Design the left top rail of a purge station's welded frame, 30 a year, which carries half of a 15 kg stage and carrier (74 N, through two cross rails) and a hollow 32 N wing that cannot be reached from inside. Positions run from the station's centre, rear positive: a 38.1 mm square knee rises to the rail at 47 degrees, the axes meeting at -205.1 mm and 858.7 mm above the floor; a post's face is at 275.7 mm; the deck lies at 877.7 mm height; the side panel lies 348.8 mm and an inner panel 310.7 mm to the left. From above come M4 screws at -202.5 (318 mm left), -154 and -84 mm (327 mm left), from the side panel M5 at -170, 40 and 250 mm, from the inner panel M5 at -150 and 120 mm, while the wing has M5 nuts at -10 and 85 mm, 329.7 mm left.

Four faces of this rail have holes for screws, and the wing's two are the awkward ones. The wing is closed, so its screws must come up from inside the rail. Each has a 6.5 mm hole in the top wall and a 12 mm hole right below it, which lets in the 8.5 mm screw head and its key.

Those pairs are also the weakest sections, with a modulus of about 2,400 mm³ in 38.1 mm tube with a 2 mm wall. Even with all 106 N at mid-length, 106 x 481 / 4 = 12,700 N mm gives 5.3 MPa.

The rail is sawn from S235 tube and welded. Its front end is mitred at 23.5 degrees, half of the 47 degree bend, so its edges meet the knee's; the rear end is square against the post. The sheets' holes, 6 mm for M4 and 7 mm for M5 rivet nuts, are drilled after welding and chamfered to sink the nuts' heads.

CAD program (OpenSCAD, mm):

```openscad
// Left deck rail. The origin is where its axis meets the knee's; x runs to the station's right, y down and z to the rear.

$fn = 96;
eps = 0.01;

SHEET = 1.21;
ALU = 2.28;
TUBE = 38.1;
TUBE_WALL = 2;
TUBE_R = 3;
WIDE = 6.5;  // clearance for the wing's M5 screws
WIDTH = 700;
DEPTH = 630;
KNEE_Z = 772;
DECK_Z = 880;
SLOPE = 47;
FRAME_X = WIDTH / 2 - SHEET;
FRAME_Y = DEPTH / 2 - SHEET;
FRAME_TOP = DECK_Z - ALU;
POST_X = FRAME_X - TUBE / 2;
POST_Y = FRAME_Y - TUBE / 2;
INNER_Y = FRAME_Y - TUBE;
RAIL_Z = FRAME_TOP - TUBE / 2;
LOW_MITRE = (90 - SLOPE) / 2;
HIGH_MITRE = SLOPE / 2;
KNEE_FOOT_Z = KNEE_Z - 2 - TUBE / 2 * tan(LOW_MITRE);
KNEE_LENGTH = (RAIL_Z - KNEE_FOOT_Z) / sin(SLOPE);
KNEE_HEAD_Y = -POST_Y + KNEE_LENGTH * cos(SLOPE);
LENGTH = INNER_Y - KNEE_HEAD_Y;

// Fastener places in the machine: [x, y] on the top, y elsewhere
CONSOLE_SCREWS = [[-318, -202.5]];
DECK_SCREWS = [[-327, -154], [-327, -84]];
SIDE_SCREWS = [-170, 40, 250];
WING_BOLTS = [-10, 85];
PANEL_Y = -15;
PANEL_SCREWS = [PANEL_Y - 135, PANEL_Y + 135];

RIVET_NUT_WALL = 1;
RIVET_NUT_HEAD = 1.3;
KEY_HOLE_D = 12;  // let the wings' screws and their key into the rail


module rounded_square(size, r) {
    offset(r = r) square(size - 2 * r, center = true);
}

// Square tube along z; the mitre shortens its +y side.
module tube(length, size, mitre) {
    start = size * tan(mitre);
    intersection() {
        translate([0, 0, -size])
            linear_extrude(length + 2 * size)
                difference() {
                    rounded_square(size, TUBE_R);
                    rounded_square(size - 2 * TUBE_WALL, TUBE_R - TUBE_WALL);
                }
        rotate([90, 0, 90])
            linear_extrude(2 * size, center = true)
                polygon([[-size, -start], [size, start], [size, length], [-size, length]]);
    }
}

// Hole through one wall, whose outer face is at z = 0.
module hole(d, chamfer = 0) {
    translate([0, 0, -TUBE_WALL - eps])
        cylinder(d = d, h = TUBE_WALL + 2 * eps);
    if (chamfer > 0)
        translate([0, 0, -chamfer])
            cylinder(r1 = d / 2, r2 = d / 2 + chamfer + eps, h = chamfer + eps);
}

module rivet_nut_hole(thread) {
    hole(thread + 2 * RIVET_NUT_WALL, RIVET_NUT_HEAD);
}

// Places on the four walls, z pointing out of the tube.
module on_top(x, y) {
    translate([x + POST_X, -TUBE / 2, y - KNEE_HEAD_Y]) rotate([90, 0, 0]) children();
}

module on_bottom(y) {
    translate([0, TUBE / 2, y - KNEE_HEAD_Y]) rotate([-90, 0, 0]) children();
}

module on_outside(y) {
    translate([-TUBE / 2, 0, y - KNEE_HEAD_Y]) rotate([0, -90, 0]) children();
}

module on_inside(y) {
    translate([TUBE / 2, 0, y - KNEE_HEAD_Y]) rotate([0, 90, 0]) children();
}


difference() {
    tube(LENGTH, TUBE, HIGH_MITRE);

    for (y = WING_BOLTS) {
        on_bottom(y) hole(KEY_HOLE_D);
        on_top(-POST_X, y) hole(WIDE);
    }
    for (p = concat(CONSOLE_SCREWS, DECK_SCREWS))
        on_top(p[0], p[1]) rivet_nut_hole(4);
    for (y = SIDE_SCREWS)
        on_outside(y) rivet_nut_hole(5);
    for (y = PANEL_SCREWS)
        on_inside(y) rivet_nut_hole(5);
}
```
